Two upright webs stand inside the welded pedestal of a turntable and carry load from its top plate to its base plate.

What the web has to fit:
- base and top plate, parallel and 243 mm apart, both welded to it;
- two side walls whose inner faces are 360 mm apart, square to the web;
- its inner face is 120 mm from the pedestal's centre, and the other web mirrors it.

What it has to carry, if the walls give no help: half of 8 kN, plus its share of a 4.2 kN m peak moment that loads one web and pulls up on the other.

The pedestal is painted after welding. 400 webs are needed a year.

A flat rectangle does this job: 360 × 243 mm, laser cut from 12 mm S235, with no holes and no bends. It fills the space between the walls, which are set against its ends. They don't fix its distance from the pedestal's centre: the 120 mm is marked out on the base plate, and the web is clamped there while it is welded.

With 12 mm plate the two webs' middles are 252 mm apart. The moment adds 4.2 / 0.252 = 16.7 kN to the 4 kN of weight, so one web carries 20.7 kN on 4,320 mm², about 5 MPa. The other web is pulled with 16.7 − 4 = 12.7 kN, which its welds have to hold: a throat of 3 mm along the 360 mm does so at 12 MPa. Buckling is no concern either: at a slenderness of about 70 Euler's stress is above 400 MPa, beyond the steel's yield point.

Strength would allow a thinner sheet. The thickness gives the top plate a stiff edge to rest on. The cut's accuracy matters most in the height, since both webs must touch both plates before welding.

The part in build123d (millimetres):

```python
"""Stand web, drawn lying flat: x runs from wall to wall, y = 0 is on the base plate, and z = 0 is the face toward the pedestal's centre."""

import math
from collections import namedtuple
from build123d import *

Z = Vector(0, 0, 1)
HOME = Location()


def down(z):
    """At height z, looking the other way."""
    return Pos(0, 0, z) * Rot(180, 0, 0)


def box(x0, x1, y0, y1, r=0):
    return [(x0, y0, r), (x1, y0, r), (x1, y1, r), (x0, y1, r)]


Bore = namedtuple("Bore", "at d height fit island", defaults=(False, 0))  # round cut upward from its floor; a fit has a lead-in; an island stays as a spigot
Flat = namedtuple("Flat", "at length width height radius", defaults=(10,))  # faced pad or pocket, upward from its floor
Slot = namedtuple("Slot", "at r sweep width height")  # round-ended arc about the z of at and even about its x, upward from its floor
Oblong = namedtuple("Oblong", "at length width height")  # round-ended slot along the x of at, upward from its floor; its flanks fit a pin, and have a lead-in
PITCH = {3: 0.5, 4: 0.7, 5: 0.8, 6: 1, 8: 1.25, 10: 1.5, 12: 1.75, 16: 2, 20: 2.5}  # ISO 261 coarse
LEAD_IN = 0.6
STOCK = 3  # milled off the pedestal's plates
DECK_Z = 160
POSITIONER_AT = (1610, -35, 470)
PLATE_T, RISER_PLATE, SEAT_PLATE, SHIM_SKIM = 20, 25, 8, 1
FACED_T, SEAT_T, SHIM_T = RISER_PLATE - STOCK, SEAT_PLATE - STOCK, PLATE_T - 2 * SHIM_SKIM  # the faces that are bolted together are milled flat after welding
SEAT_Z = DECK_Z + SEAT_T
STAND_H = POSITIONER_AT[2] - SEAT_Z - SHIM_T - 2 * FACED_T
STAND_T = 12
STAND_WALL_Y = 180
STAND_WEB = box(-STAND_WALL_Y, STAND_WALL_Y, 0, STAND_H)


def outline(points, at=HOME):
    """A closed sketch through (x, y) or (x, y, corner radius)."""
    spots, stops = [Vector(p[0], p[1]) for p in points], []
    for k, p in enumerate(points):
        here, radius = spots[k], p[2] if len(p) > 2 else 0
        back, on = (spots[k - 1] - here).normalized(), (spots[(k + 1) % len(spots)] - here).normalized()
        half = math.radians(back.get_angle(on)) / 2
        if radius:
            run = radius / math.tan(half)
            stops.append((here + back * run, here + (back + on).normalized() * (radius / math.sin(half) - radius), here + on * run))
        else:
            stops.append((here,))
    edges = []
    for stop, following in zip(stops, stops[1:] + stops[:1]):
        if len(stop) == 3:
            edges.append(Edge.make_three_point_arc(*stop))
        edges.append(Edge.make_line(stop[-1], following[0]))
    return Face(Wire(edges)).moved(at)


def disc(d, at=HOME):
    return Face(Wire.make_circle(d / 2)).moved(at)


def kidney(r, sweep, width):
    """A round-ended arc of a ring, even about x."""
    def spot(side, out, on=0):
        return (Rot(0, 0, side * sweep / 2) * Pos(r + out * width / 2, side * on * width / 2)).position

    return Face(Wire([Edge.make_three_point_arc(*spots) for side in (1, -1)
                      for spots in ((spot(-side, side), spot(0, side), spot(side, side)), (spot(side, side), spot(side, 0, 1), spot(side, -side)))]))


def oblong(length, width):
    """A round-ended slot along x."""
    run, r = (length - width) / 2, width / 2
    return Face(Wire([edge for side in (1, -1) for edge in (Edge.make_three_point_arc((side * run, -side * r), (side * length / 2, 0), (side * run, side * r)),
                                                            Edge.make_line((side * run, side * r), (-side * run, side * r)))]))


def pierce(points, d, z0, z1, at=HOME):
    extrude([disc(d, at * Pos(x, y, z0)) for x, y in points], z1 - z0, dir=Plane(at).z_dir, mode=Mode.SUBTRACT)


def revolved(profile, at):
    return Solid.revolve(outline(profile, Plane.XZ.location), 360, Axis.Z).moved(at)


def cutters(cut):
    """The room that a machined feature takes away."""
    if isinstance(cut, Flat):
        return [Solid.extrude(outline(box(-cut.length / 2, cut.length / 2, -cut.width / 2, cut.width / 2, cut.radius)), Z * cut.height).moved(cut.at)]
    if isinstance(cut, Slot):
        return [Solid.extrude(kidney(cut.r, cut.sweep, cut.width), Z * cut.height).moved(cut.at)]
    if isinstance(cut, Oblong):
        slot, mouth = oblong(cut.length, cut.width), oblong(cut.length + 2 * LEAD_IN, cut.width + 2 * LEAD_IN)
        lead_in = Solid.extrude_taper(mouth, Z * LEAD_IN, 45).moved(down(cut.height))
        return [Solid.extrude(slot, Z * cut.height).fuse(lead_in).moved(cut.at)]
    r = cut.d / 2
    if isinstance(cut, Bore):
        top, inner = cut.height, cut.island / 2
        wall = [(r, top - LEAD_IN), (r + LEAD_IN, top)] if cut.fit and not inner else [(r, top)]
        core = [(inner - LEAD_IN, top), (inner, top - LEAD_IN)] if cut.fit and inner else [(inner, top)]
        return [revolved([(inner, 0), (r, 0), *wall, *core], cut.at)]
    if cut.kind == "tap":
        core = tap_drill(cut) / 2
        wall = [(r, -cut.thread), (core, -cut.thread), (core, -cut.depth), (0, -cut.depth - 0.6 * core)]
    elif cut.kind == "sink":
        wall = [(0, -cut.depth)]
    elif cut.kind == "seat":  # the reamer stops short of the floor
        wall = [(r, 0.5 - cut.depth), (r - 0.125, 0.5 - cut.depth), (r - 0.125, -cut.depth), (0, -cut.depth)]
    else:
        wall = [(r, -cut.depth), (0, -cut.depth - (0 if cut.kind == "flat" else 0.6 * r))]
    return [revolved([(0, 0), (r, 0), *wall], cut.at * Pos(x, y, 0)) for x, y in cut.points]


def pitch(cut):
    return cut.fine or PITCH[cut.d]


def tap_drill(cut):
    return cut.d - pitch(cut)


def machine(cuts):
    """Takes faces, bores and holes out of the piece in hand."""
    for cut in cuts:
        add(cutters(cut), mode=Mode.SUBTRACT, clean=False)


points = STAND_WEB
t = STAND_T
cuts = ()
windows = ()
broken = None

with BuildPart() as cut:
    extrude(outline(points) if isinstance(points, list) else disc(points), t, dir=Z)
    for centre, d in windows:
        pierce([centre], d, 0, t)
    for side in broken.faces if broken else ():
        face = cut.faces().sort_by(Axis.Z)[-1 if side == "+Z" else 0]
        chamfer((face if broken.windows else face.outer_wire()).edges(), broken.size)
    machine(cuts)

result = cut.part
```
